- Carries the wrist of a palletizing arm: fixed in a fork, with the forearm's hub turning on it.
- Datum: the middle of the hub; distances run along the axis, both ways.
- Fork: two prongs from 37 to 58 mm, each bored 38. Four M5 threads on a circle of 53 in the right prong's outer face.
- Hub: two taper roller bearings, bore 30, outer faces at 23, set against each other by a spacer.
- Right side: a lip seal for a 38 shaft, between hub and prong.
- Left side: a loose sleeve, 25 inside and 38 outside, from the bearing to 60; then a lock nut M25 x 1.5, 9 wide.
- It goes in from the right with the hub already in the fork.
- Load: 3.5 kN across the axis, with a couple of 260 N m.
- 160 a year.

Since the shaft enters from one side through everything, its diameters can only fall along the way: 38 through the right prong and seal, 30 through both bearings, 25 to the far end. It is turned from 42CrMo4 and its journal ground.

The journal is 0.02 under 30, so it slides through the cones by hand. The nut then clamps sleeve, cones and spacer against the shoulder at 23, and nothing can creep. The journal stops 1 mm short of the outer cone's face, so the sleeve presses on the cone and not on the shaft.

A flange of 68 x 9 on the right takes the four M5 with their heads sunk. It stops the shaft from turning and from moving.

The weakest place is the 25 neck just beyond the left bearing. Couple and side load together bend it by about 113 N m, which is 113,000 / 1,530 = 74 MPa, far below this steel's yield.

The part in build123d (millimetres):

```python
"""Wrist shaft."""

import math
from build123d import *

def polar(radius, angle, origin=(0, 0)):
    return origin[0] + radius * math.cos(math.radians(angle)), origin[1] + radius * math.sin(math.radians(angle))


def circle(diameter, count, start=0):
    return [polar(diameter / 2, start + 360 * k / count) for k in range(count)]


CLEAR = {3: 3.4, 4: 4.5, 5: 5.5, 6: 6.6, 8: 9.0, 10: 11.0, 12: 13.5, 16: 17.5}
SLIP = 0.04
SLIDE = 0.02
LEAD_IN = 0.5
NOSE_HALF = 30
WRIST_BEARING = (30, 55, 17, 13, 49, 36)
WRIST_SEAL = (38, 50, 7)
COVER_SPIGOT = 7
WRIST_FLANGE, WRIST_SHAFT_SCREWS, WRIST_NUT = (68, 9), circle(53, 4, 45), (25, 38, 9)
PRONG_OUT = 58
FLIP = Rot(180, 0, 0)


def lathe(points, lead_in=0.0):
    """Half a section (radius, z) to revolve about Z; its outside corners are chamfered by lead_in."""
    pts = [Vector(*p) for p in points]
    sense = sum(a.cross(b).Z for a, b in zip(pts, pts[1:] + pts[:1]))
    path = []
    for before, p, after in zip(pts[-1:] + pts, pts, pts[1:] + pts[:1]):
        a, b = before - p, after - p
        sharp = lead_in and p.X > 0 and b.cross(a).Z * sense > 0 and abs(a.dot(b)) < 1e-6 and min(a.length, b.length) > 2.2 * lead_in
        path += [p + a.normalized() * lead_in, p + b.normalized() * lead_in] if sharp else [p]
    with BuildSketch(Plane.XZ) as sketch:
        Polygon(*[(p.X, p.Y) for p in (path if sense > 0 else path[::-1])], align=None)
    return sketch.sketch


def spun(points):
    return Solid.revolve(lathe(points).face(), 360, Axis.Z)


def pocketed(d, depth, through):
    """The counterbore of an ISO 4762 head."""
    top, r = {5: 5, 6: 5.5, 8: 7.5, 12: 10}[d], CLEAR[d] / 2
    return spun([(0, 0), (top, 0), (top, -depth), (r, -depth), (r, -through), (0, -through)])


def on(frame, points=((0, 0),), z=0):
    """Places at points of a frame's XY plane, lifted by z."""
    return [frame * Pos(x, y, z) for x, y in points]


def cut(tool, points=((0, 0),), z=0, frame=Location()):
    with Locations(*on(frame, points, z)):
        add(tool, mode=Mode.SUBTRACT)


def nut_end(journal, nut, z, way):
    """A shaft's end from its last shoulder at z: relief and fine thread for a lock nut."""
    r, end = nut[0] / 2, z + way * (nut[2] + 7)
    shoulder = [(journal / 2, z)] if journal - nut[0] > 0.5 else [(r - SLIP / 2, z)]
    return [*shoulder, (r - 1.2, z), (r - 1.2, z + way * 3), (r, z + way * 3), (r, end - way * 1.2), (r - 1.2, end), (0, end)]


WRIST_INNER = NOSE_HALF - COVER_SPIGOT
WRIST_NUT_Z = PRONG_OUT + 2

(flange, t), seal, journal, neck = WRIST_FLANGE, (WRIST_SEAL[0] - SLIP) / 2, (WRIST_BEARING[0] - SLIDE) / 2, (WRIST_NUT[0] - SLIP) / 2
with BuildPart() as part:
    revolve(lathe([(0, -PRONG_OUT - t), (flange / 2, -PRONG_OUT - t), (flange / 2, -PRONG_OUT), (seal, -PRONG_OUT), (seal, -WRIST_INNER), (journal, -WRIST_INNER), (journal, WRIST_INNER - 1),
                   (neck, WRIST_INNER - 1), *nut_end(2 * neck, WRIST_NUT, WRIST_NUT_Z - 4, 1)], LEAD_IN), Axis.Z)
    cut(pocketed(5, 5, t), WRIST_SHAFT_SCREWS, PRONG_OUT + t, FLIP)

result = part.part
```
